When a small aircraft slides to a halt on grass, its 1.3 kg battery pushes forward with about 64 N, and something on the 3 mm battery tray has to hold it while also carrying the aircraft's half of the power connector. Taking the tray's top and the pack's front face as datum, the pack is 76 mm wide, lies 1 mm above the tray and has 6 mm rounded edges; M3 nuts sit in the tray 14 mm ahead of it, 12 mm to each side, and the connector half, 10 x 21 x 21 mm, lies crosswise 39 mm ahead, its lead leaving to one side and its mating face on the centre line. The stop must allow the pack to be set 5 mm forward or back for balance, yet let it leave forward over the top once its nose is lifted 3°, which raises its lower edge to 11 mm, and it is drawn out along that slope; 60 a year, inside the hull.

Height is the tight dimension. The pack's front is flat only from 7 mm up, because of its rounded edge, and the lifted pack passes at 11 mm. A wall 10.5 mm high catches the flat face and still lets the pack out. The connector's tunnel is higher, 11.6 mm, but it begins 26 mm further forward, where the pack's underside, drawn along its 3° slope, has risen to 11 + 26 × tan 3° = 12.4 mm. Drawn out level, the pack would catch on it.

The wall is 3.2 mm thick and 42 mm wide. With 64 N near its top, the stress at its foot is about 64 × 6.5 / (42 × 3.2² / 6) = 6 MPa, easy for sintered PA12. Two ribs run forward from it at the same height, so the pack slides over them and does not drop in front of the wall.

Three pairs of round holes, 5 mm apart, give the balance settings. Slots could creep under repeated landings; round holes cannot.

A tunnel at the front, with walls of about 1.6 mm, holds the aircraft's half of the connector by glue. The pack's half stays free to be pulled by hand. The piece is hidden, so it is left as sintered.

The model, in FreeCAD:

```python
"""Battery stop. Keeps the pack from sliding forward on landing; its screws stand in round holes, one pair for each setting.
It holds only the aircraft's half of the connector: the pack's socket lies free, to be pulled by hand.
y runs aft from the aircraft's nose, and the pack's front face lies at y = 182; z = 0 is the tray's top."""

import FreeCAD as App
import Part
from FreeCAD import Vector

LEFT, RIGHT = 1, -1
SIDES = {"left": LEFT, "right": RIGHT}
BOND = 0.1  # glue line
BATTERY = (76, 192, 44)
BATTERY_Y = 278
MAIN_PLUG = (10, 21, 21)
MAIN_PLUG_Y = 143
STOP_X, STOP_Y, STOP_H, STOP_FLOOR, STOP_WALL, STOP_PLAY = 12, 168, 10.5, 2.2, 1.6, 0.6  # the battery's front stop, which stays in when packs are changed
STOP_TRIM = 5  # how far the stop can be set each way


def block(x0, x1, y0, y1, z0, z1):
    return Part.makeBox(abs(x1 - x0), abs(y1 - y0), abs(z1 - z0), Vector(min(x0, x1), min(y0, y1), min(z0, z1)))


BATTERY_FRONT = BATTERY_Y - BATTERY[1] / 2
STOP_SCREWS = [(side * STOP_X, STOP_Y) for side in SIDES.values()]

length, half, face = MAIN_PLUG[2], MAIN_PLUG[1] / 2 + BOND, BATTERY_FRONT - STOP_PLAY
fore = MAIN_PLUG_Y + half + 1

stop = block(-length, length, fore, face, 0, STOP_FLOOR)
stop = stop.fuse(block(-length, length, face - 2 * STOP_WALL, face, 0, STOP_H))
for x in (-STOP_X / 2, STOP_X / 2):  # ribs, which the pack slides over
    stop = stop.fuse(block(x - STOP_WALL / 2, x + STOP_WALL / 2, fore, face, 0, STOP_H))
stop = stop.fuse(block(2, length, MAIN_PLUG_Y - half - STOP_WALL, MAIN_PLUG_Y + half + STOP_WALL, 0, MAIN_PLUG[0] + STOP_WALL))
stop = stop.cut(block(0, length, MAIN_PLUG_Y - half, MAIN_PLUG_Y + half, 0, MAIN_PLUG[0] + BOND))
for x, y in STOP_SCREWS:
    for trim in (-STOP_TRIM, 0, STOP_TRIM):
        stop = stop.cut(Part.makeCylinder(3.4 / 2, STOP_FLOOR, Vector(x, y + trim, 0)))

result = stop.removeSplitter()
Part.show(result)
```
